Tyre for the drive wheels of an indoor mobile robot that carries racks and turns on the spot.

- Hub: steel, rim 134 mm across and 40 mm wide, knurled.
- The axle is 75 mm above the floor.
- Load: 500 N at rest, up to 750 N when braking; torque up to 46 N m.
- Speed: 150 rpm.
- Dry concrete with cardboard dust, and joints that stand up 5 mm.
- It must not creep on the hub or leave marks, and should turn on the spot without much scrubbing.
- Two per robot, 600 a year. A worn tyre may be replaced together with its hub.

Polyurethane wears slowly, grips dry concrete and carries more than soft rubber, so I mould TPU straight onto the hub. A small mould with the hub as its insert is enough.

Rim and axle height set the thickness: (150 - 134) / 2 = 8 mm. The tread covers the whole 40 mm width. At the rim, 46 N m is 46 / 0.067 = 690 N, spread over 16,800 mm², which is only 0.04 MPa of shear. The knurl and the moulded bond hold that, so the tread needs no flanges. TPU does not stick to bare or oily steel, so the rim is degreased, blasted and coated with a bonding agent for TPU before the hub goes into the mould.

The running face is crowned: its edges are 0.8 mm lower than the middle. When the robot turns on the spot, a flat tread would drag at both edges, and the crown keeps most of the load near the middle. A 3 mm radius at each edge keeps it from tearing at floor joints.

The model, in CadQuery:

```python
"""Wheel tread."""

import cadquery as cq

WHEEL_D = 150
WHEEL_W = 40
TREAD_T = 8
HUB_D = WHEEL_D - 2 * TREAD_T

section = (
    cq.Sketch()
    .arc(
        (WHEEL_D / 2 - 0.8, 0),
        (WHEEL_D / 2, WHEEL_W / 2),
        (WHEEL_D / 2 - 0.8, WHEEL_W),
    )
    .segment((WHEEL_D / 2 - 0.8, WHEEL_W), (HUB_D / 2, WHEEL_W))
    .segment((HUB_D / 2, WHEEL_W), (HUB_D / 2, 0))
    .segment((HUB_D / 2, 0), (WHEEL_D / 2 - 0.8, 0))
    .assemble()
    .vertices(">X")
    .fillet(3)
    .reset()
)

result = cq.Workplane("XZ").placeSketch(section).revolve(360, (0, 0, 0), (0, 1, 0))
```
